This part joins a drone's mast to one of its pods and carries the pod's controls. Datum: the mast's axis and the plane on which the posts stand; z points outward along the mast.

- Mast: 11.97 mm outside, 10 inside, ending at z = 7; a 2.05 mm locating hole at z = 3.5, 80 degrees. Wires leave its end.
- Posts: four, at 45 degrees and every 90, M2.5 threads at 54.5 mm radius.
- Servo mounts: three, 120 degrees apart, 2.2 mm tapping screws at (8.7, 18) and (36.7, 18).
- Board supports: the same screws, 48 mm radius, at 30, 90, 150, 210, 250, 290 and 330 degrees.
- Link post below: M2 screws at (5, 47) and (10, 47), turned 35 degrees.
- Control links pass at (20, -8), three times, with 7.5 mm eyes.
- A moving link rises to z = -3.4.
- Pod wall: 58.8 mm radius.
- Load: 56 N along the mast.
- 200 a year.

The moving link below allows a plate 3 mm thick, with 0.4 mm to spare. I make it a ring of 44.5 to 51 mm radius with four lugs for the posts, and join it to the hub by three 8 mm spokes. The spokes run under the outer servo screws, and short stubs reach the inner ones. The control links pass through the windows between.

If one frame takes all 56 N, each spoke bends with 19 N over at most the 45.5 mm from the posts' screws to the hub. At the hub its section is 8 x 3 mm, and 19 x 45.5 / 12 is 72 MPa, low for 7075.

The hub is 18 mm across and reamed 12 mm for the mast. A 10.5 mm lip at its end stops on the mast and sets the height, while the wires pass through. Three M3 set screws grip the mast, and the one at 80 degrees has a point in the locating hole. The hub's 3 mm wall gives them six turns.

Milling from plate keeps bore and plate square.

CAD program (build123d, mm):

```python
"""Pod frame. The plane on which the posts stand is at z = 38 here."""

import math
from typing import NamedTuple
from build123d import *

TRIPOD = 6.35  # 1/4-20 UNC
PITCH = {2: 0.4, 2.5: 0.45, 3: 0.5, TRIPOD: 1.27}  # coarse
CLEAR = {2: 2.2, 2.5: 2.7, 3: 3.2}  # ISO 273, fine
PILOT_CLEAR = 2.4
LEAD_IN = 0.3
Z = (0, 0, 1)
NZ = (0, 0, -1)
HANGING = (Align.CENTER, Align.CENTER, Align.MAX)


class Bore(NamedTuple):
    """A hole: its mouth, the way out of it, diameter and depth. kind: plain, reamed, tapped (through) or blind (tapped). sink: a countersink's diameter."""

    at: tuple
    out: tuple
    d: float
    depth: float
    kind: str = "plain"
    sink: float = 0


def polar(r, angle, z=0):
    return r * math.cos(math.radians(angle)), r * math.sin(math.radians(angle)), z


def turn(angle):
    return Rot(0, 0, angle)


def spot(place, point=(0, 0, 0)):
    return tuple((place * Pos(point)).position)


def facing(at, out):
    return Location(Plane(origin=at, z_dir=out))


def core_of(hole):
    """Diameter and depth of a blind thread's tap drill."""
    return round((hole.d - PITCH[hole.d]) * 20) / 20, hole.depth + 3 * PITCH[hole.d]


def drill(*holes):
    for hole in holes:
        with Locations(facing(hole.at, hole.out)):
            Cylinder(hole.d / 2, hole.depth, align=HANGING, mode=Mode.SUBTRACT)
            if hole.kind == "blind":
                d, depth = core_of(hole)
                Cylinder(d / 2, depth, align=HANGING, mode=Mode.SUBTRACT)
            if hole.sink:
                Cone(hole.d / 2, hole.sink / 2, (hole.sink - hole.d) / 2, align=HANGING, mode=Mode.SUBTRACT)


def boss(at, out, d, height, mode=Mode.ADD):
    """A cylinder that ends in a face at this point."""
    with Locations(facing(at, out)):
        Cylinder(d / 2, height, align=HANGING, mode=mode)


RIB_ANGLES = (45, 135, 225, 315)
THIRDS = (0, 120, 240)
FRAME_Z, FRAME_T = 35, 3
FRAME_TOP = FRAME_Z + FRAME_T
POST_SCREW_R = 54.5
MAST_BORE = 10
MAST_END = 45
MAST_SCREW_Z = 41.5
MAST_SCREW_ANGLES = (80, 200, 320)
CARRIER_BORE = 12
BALL_NECK = 3
LINK_L = 18


def inside_corners(sketch, radius):
    """The corners of a sketch that lie on a circle about its origin."""
    return [v for v in sketch.vertices() if abs(math.hypot(v.X, v.Y) - radius) < 0.001 and len([e
        for e in sketch.edges() if e.geom_type == GeomType.LINE and e.distance_to(v) < 0.001])]


STILL_Z = 26.5
SERVO_BALL = (20, -8)
HORN_L = 8
SERVO_CASE = (22.8, 12.2, 22.7)
SERVO_AXIS = 6.1
HORN_FACE = 14.8  # above the underside of the servo's ears
SERVO_AT = Pos(SERVO_BALL[0] + HORN_L, SERVO_BALL[1] + BALL_NECK + HORN_FACE, STILL_Z + LINK_L) * Rot(90, 0, 0)
SERVO_MID = SERVO_AXIS - SERVO_CASE[0] / 2
MOUNT_SCREWS = [(SERVO_AT.position.X + SERVO_MID + side * 14, 18) for side in (-1, 1)]
STAY_DROP = 0.6  # the stay's ball sits so far below the servos' balls, since its eye rises under a spoke of the frame
STAY_ANGLE, STAY_BALLS = 35, [(20, 0, STILL_Z - STAY_DROP), (20, 47, 30.5)]  # the stay keeps the still ring from turning
STAY_SCREWS = (5, 10)
FRAME_RING, FRAME_HUB, FRAME_LIP = (44.5, 51), 18, MAST_BORE + 0.5
DECK_R, DECK_ANGLES, BRACKET_ANGLES = 48, (30, 90, 150, 210, 330), (250, 290)  # the legs of the upper pod's deck, and of the lower pod's board bracket; both stand on the same face as the posts
STAY_SEAT = (STAY_BALLS[1][0] - BALL_NECK, *STAY_BALLS[1][1:])
FRAME_END = MAST_END + 1
FRAME_HOLES = [Bore(polar(POST_SCREW_R, a, FRAME_TOP), Z, CLEAR[2.5], FRAME_T) for a in RIB_ANGLES]
FRAME_HOLES += [Bore(at, Z, PILOT_CLEAR, FRAME_T) for at in [polar(DECK_R, a, FRAME_TOP) for a in DECK_ANGLES + BRACKET_ANGLES] + [spot(turn(a), (*at, FRAME_TOP)) for a in THIRDS
    for at in MOUNT_SCREWS]]
FRAME_HOLES += [Bore(spot(turn(STAY_ANGLE), (x, STAY_SEAT[1], FRAME_TOP)), Z, CLEAR[2], FRAME_T) for x in STAY_SCREWS]
FRAME_BORE = Bore((0, 0, FRAME_Z), NZ, CARRIER_BORE, MAST_END - FRAME_Z, "reamed", CARRIER_BORE + 2 * LEAD_IN)
FRAME_MOUTH = Bore((0, 0, FRAME_END), Z, FRAME_LIP, 2)
FRAME_MAST_HOLES = [Bore(polar(FRAME_HUB / 2, a, MAST_SCREW_Z), polar(1, a), 3, 3.3, "tapped") for a in MAST_SCREW_ANGLES]


def frame_shape():
    with BuildSketch() as shape:
        Circle(FRAME_RING[1])
        for a in RIB_ANGLES:
            with Locations(turn(a) * Pos(POST_SCREW_R - 3, 0)):
                SlotCenterToCenter(6, 7)
        fillet(inside_corners(shape, FRAME_RING[1]), 3.2)
        with BuildSketch(mode=Mode.SUBTRACT) as windows:
            Circle(FRAME_RING[0])
            Circle(FRAME_HUB / 2 + 2, mode=Mode.SUBTRACT)
            for a in THIRDS:
                for (x, y), reach, width in zip(MOUNT_SCREWS, (1, 1.3), (7, 8)):
                    with Locations(turn(a)):
                        SlotCenterPoint((x * reach / 2, y * reach / 2), (x * reach, y * reach), width, mode=Mode.SUBTRACT)
            offset(amount=-2.1)
            offset(amount=2.1)
    return shape.sketch


with BuildPart() as frame:
    extrude(Pos(0, 0, FRAME_Z) * frame_shape(), FRAME_T)
    boss((0, 0, FRAME_END), Z, FRAME_HUB, FRAME_END - FRAME_TOP)
    drill(FRAME_BORE, FRAME_MOUTH, *FRAME_HOLES, *FRAME_MAST_HOLES)

result = frame.part
```
